- Presses two angular contact bearings together so that a worm in a camera head's drive has no end play.
- Sits in an aluminium 7075 barrel threaded M15 x 1. The barrel ends 4 mm beyond the bearing's face.
- Pushes on the outer ring of a 5 x 14 x 5 bearing. The inner ring, about 7.9 mm across, turns with the worm and must not be touched.
- Worm thrust: up to 570 N.
- Adjusted by feel from the open end, then left for good.
- Must not stand out of the barrel.
- Needed: 2,400 a year.

End play has to be felt out and then held, so this is a fine-threaded ring: M15 x 1, 3.5 mm long, which ends 0.5 mm inside the barrel. It is turned from brass bar, because brass won't seize in the aluminium thread while it is being adjusted.

The bore is 8.2 mm, which clears the turning inner ring and leaves a flat face for the outer one. A hexagon, 8 mm across flats, is broached through the same bore. An ordinary key then turns the plug, and no slots or pin holes weaken its face.

The thrust is no trouble: with half the thread's height in contact, 570 N over π x 15 x 3.5 / 2 = 82 mm² is 7 MPa. The outer end is chamfered by 0.5 mm. Thread locker holds the setting.

The part in OpenSCAD (millimetres):

```openscad
// Bearing plug. Screwed into the barrel behind the worm, it presses the two
// angular contact bearings together until the worm has no end play.
// Z = 0 bears on the outer ring.

$fn = 96;

PLUG_D = 15;
PLUG_PITCH = 1;
PLUG_T = 3.5;
PLUG_KEY = 8;
PLUG_PILOT = 8.2;
eps = 0.01;

// Revolves the closed profile (diameter, z) about Z.
module turned(profile) {
    rotate_extrude()
        polygon([for (p = profile) [p[0] / 2, p[1]]]);
}

difference() {
    turned([
        [PLUG_PILOT, 0],
        [PLUG_D, 0],
        [PLUG_D, PLUG_T - PLUG_PITCH / 2],
        [PLUG_D - PLUG_PITCH, PLUG_T],
        [PLUG_PILOT, PLUG_T]
    ]);
    translate([0, 0, -eps])
        cylinder(r = PLUG_KEY / 2 / cos(30), h = PLUG_T + 2 * eps, $fn = 6);
}
```
